Front right third of the lower skirt of an indoor robot. A removable front cover hangs on it and overlaps its front.
- Datum: robot's axis at the base band's top; x to the robot's own left, y back, z up, mm. This third lies at negative x.
- Skin: about 203 radius at z 0, half axes about 142 × 128 at z 202; spans 0 to 120° from the front.
- Base band: M4 from below, radius 191, at 30° and 90°.
- Upper skirt, 3 thick, starts at z 203.5.
- Battery and boards come out forward: keep clear 84 to each side of x 0 up to z 152, where the opening's outer corner may have a radius of 22, and 49 to each side above that.
- Cover: a 12 mm peg with an 8 × 3 magnet ends at (−128, −140, 65); a locking M4 enters from the side at (−173, −87, 42).
- Fingers must get behind the cover's edge, near 62° and z 42.
- 2 a year.

This shell is half skin and half door frame. I print it in PA12, 3 mm thick, and paint it; at this number no mould would pay for such a shape.

The front is cut away in a step, wide below for the battery and narrower above, with rounded corners.

The cover's peg enters a 13.6 mm socket. Its 1.6 mm of play absorbs print and paint tolerances, and a second magnet in the socket's floor does the holding. Magnets alone could be pulled off by a visitor, so a boss at the side takes an M4 insert for the locking screw.

That boss stands in a scoop 36 mm wide and 48 mm high, which goes in to a flat floor 185 mm from the axis. It is about 15 mm deep, enough for a fingertip above or below the boss. The scoop has its own 3 mm wall, so the shell stays closed. A lip on top reaches inside the upper skirt and hides the seam.

CAD program (CadQuery, mm):

```python
"""Bell right. Here z counts from the floor, so the base band's top is at z 170. The apron is the removable front cover."""

import math
import cadquery as cq

UP, RIGHT, BACK, FRONT = (0, 0, 1), (-1, 0, 0), (0, 1, 0), (0, -1, 0)  # the robot's own sides
WALL = 3
SHELL_GAP = 0.7  # at the edge of a large shell that is fixed on its own
INSERT_L = 6
BAND_Z = 45
BAND_TOP = 170
BELLS = (60, 180, 300)
BAND_SCREW_R = 191
BELL_LUGS = (-30, 30)
SKIRT = ((160, 203, 203, 2), (215, 200, 199, 2), (265, 190, 186, 2), (305, 172, 165, 2), (345, 151, 139, 2.1), (395, 136, 120, 2.2),
         (470, 122, 101, 2.3), (540, 113, 88, 2.4), (625, 104, 77, 2.5))
BELL_TOP = 372
FRONT_OPENING = ((84, BAND_Z), (84, 322, 22), (49, 322, 8), (49, 575, 15))  # half outline of the way to battery and boards behind the apron
PEGS = ((128, -140, 235), (66, -64, 555))  # where the apron's magnets meet the skirt's
PEG_D, PEG_PLAY, MAGNET_D, MAGNET_T = 12, 1.6, 8, 3
SCOOP, SCOOP_TURN, SCOOP_R, SCOOP_Z = (36, 48, 12), 62, 185, 212  # a fingertip's way behind each side edge of the apron
APRON_SCREW = (173, -87, SCOOP_Z)


def around(turn, r, z):
    """A place at r from the robot's middle, so many degrees from the front."""
    angle = math.radians(turn - 90)
    return r * math.cos(angle), r * math.sin(angle), z


def rod(point, way, d, length):
    return cq.Workplane(obj=cq.Solid.makeCylinder(d / 2, length, cq.Vector(*point), cq.Vector(*way)))


def insert_hole(point, way, thread):
    return rod(point, way, thread + 1, INSERT_L + 2.5)


def oval(a, b, n, z):
    """A full-bodied ellipse: n = 2 is plain, 4 nearly square."""
    points = []
    for k in range(28):
        t = math.pi / 2 + k * math.pi / 14
        c, s = math.cos(t), math.sin(t)
        r = (abs(c) ** n + abs(s) ** n) ** (-1 / n)
        points.append(cq.Vector(a * c * r, b * s * r, z))
    return cq.Wire.assembleEdges([cq.Edge.makeSpline(points, periodic=True, parameters=list(range(29)))])


def evened(rows, count):
    """Rows at even steps, on curves that pass through the given ones and never overshoot them."""
    steps = [math.hypot(b[0] - a[0], max(abs(v - u) for u, v in zip(a[1:3], b[1:3]))) for a, b in zip(rows, rows[1:])]
    rates = [[(v - u) / h for u, v in zip(a, b)] for a, b, h in zip(rows, rows[1:], steps)]
    slopes = [rates[0], *([2 * p * q / (p + q) if p * q > 0 else 0 for p, q in zip(a, b)] for a, b in zip(rates, rates[1:])), rates[-1]]
    out = []
    for i in range(count):
        s, k = i * sum(steps) / (count - 1), 0
        while k < len(steps) - 1 and s > steps[k]:
            s, k = s - steps[k], k + 1
        t, h = s / steps[k], steps[k]
        out.append([(1 + 2 * t) * (1 - t) ** 2 * a + t * (1 - t) ** 2 * h * p + t * t * (3 - 2 * t) * b + t * t * (t - 1) * h * q
                    for a, b, p, q in zip(rows[k], rows[k + 1], slopes[k], slopes[k + 1])])
    return out


def body(wall=0):
    """The skirt as a smooth solid, or what lies a wall's thickness inside it."""
    inner = []
    for k, (z, a, b, n) in enumerate(SKIRT):
        below, above = SKIRT[max(k - 1, 0)], SKIRT[min(k + 1, len(SKIRT) - 1)]
        da, db = [wall * math.hypot(1, (above[i] - below[i]) / (above[0] - below[0])) for i in (1, 2)]
        inner.append((z, a - da, b - db, n))
    return cq.Workplane(obj=cq.Solid.makeLoft([oval(a, b, n, z) for z, a, b, n in evened(inner, 20)]))


def skirt_section(level, inset, z0, height):
    """The skirt's outline at one level, so far inside its skin, extruded up from z0."""
    _, a, b, n = min(evened(SKIRT, 500), key=lambda r: abs(r[0] - level))
    return cq.Workplane(obj=cq.Solid.extrudeLinear(oval(a - inset, b - inset, n, z0), [], cq.Vector(0, 0, height)))


def sector(middle, height):
    """A third of the round, less the seams."""
    half = math.radians(180 / len(BELLS))
    x, y = SHELL_GAP + 500 * math.cos(half), 500 * math.sin(half)
    return (
        cq.Workplane("XY")
        .polyline([(SHELL_GAP, 0), (x, -y), (x, y)])
        .close()
        .extrude(height)
        .rotate((0, 0, 0), (0, 0, 1), middle - 90)
    )


def scoop(grow):
    width, height, r = SCOOP
    return (
        cq.Workplane("XZ", origin=(0, grow - SCOOP_R, SCOOP_Z))
        .rect(width + 2 * grow, height + 2 * grow)
        .extrude(300 - SCOOP_R + grow)
        .edges("|Y")
        .fillet(r + grow)
        .rotate((0, 0, 0), (0, 0, 1), SCOOP_TURN)
    )


def front_opening():
    """The right half of the opening, from the middle outward."""
    opening = (
        cq.Workplane("XZ")
        .polyline([(0, BAND_Z), *(p[:2] for p in FRONT_OPENING), (0, FRONT_OPENING[-1][1])])
        .close()
        .extrude(300)
    )
    for x, z, r in FRONT_OPENING[1:]:
        opening = opening.edges("|Y").edges(cq.selectors.NearestToPointSelector((x, -150, z))).fillet(r)
    return opening


def bell():
    """The skirt's lower part as a whole ring, with a flange below and a lip that the upper skirt sits over."""
    height = BELL_TOP - BAND_TOP
    slab = cq.Workplane("XY", origin=(0, 0, BAND_TOP)).box(600, 600, height, centered=(True, True, False))
    flange = skirt_section(BAND_TOP, WALL / 2, BAND_TOP, WALL).cut(rod((0, 0, BAND_TOP), UP, 2 * (BAND_SCREW_R - 2), WALL))
    ledge = skirt_section(BELL_TOP, 1, BELL_TOP - WALL, WALL).cut(skirt_section(BELL_TOP, 9, BELL_TOP - WALL, WALL))
    lip = skirt_section(BELL_TOP, 5.5, BELL_TOP - 1, 6).cut(skirt_section(BELL_TOP, 8, BELL_TOP - 1, 6))
    ring = body().cut(body(WALL)).intersect(slab).union(flange).union(ledge).union(lip)
    feet = [around(BELLS[0] + lug, BAND_SCREW_R, BAND_TOP) for lug in BELL_LUGS]
    for foot in feet:
        ring = ring.union(rod(foot, UP, 11, 11))
    for foot in feet:
        ring = ring.cut(insert_hole(foot, UP, 4))
    return ring


def make_bell_left():
    within = body(WALL / 2)
    shell = (
        bell()
        .intersect(sector(BELLS[0], BELL_TOP + 50))
        .union(scoop(WALL).intersect(within))
        .cut(scoop(0))
        .union(rod(APRON_SCREW, RIGHT, 11, 14))
        .cut(insert_hole(APRON_SCREW, RIGHT, 4))
        .cut(front_opening())
    )
    # a seat for the apron's peg, with a magnet in its floor
    x, y, z = PEGS[0]
    return (
        shell
        .union(rod((x, y + MAGNET_T + 2, z), FRONT, PEG_D + 6, 60).intersect(within))
        .cut(rod((x, y, z), FRONT, PEG_D + PEG_PLAY, 60))
        .cut(rod((x, y, z), BACK, MAGNET_D + 0.2, MAGNET_T))
    )


def make_bell_right():
    return make_bell_left().mirror("YZ")


result = make_bell_right()
```
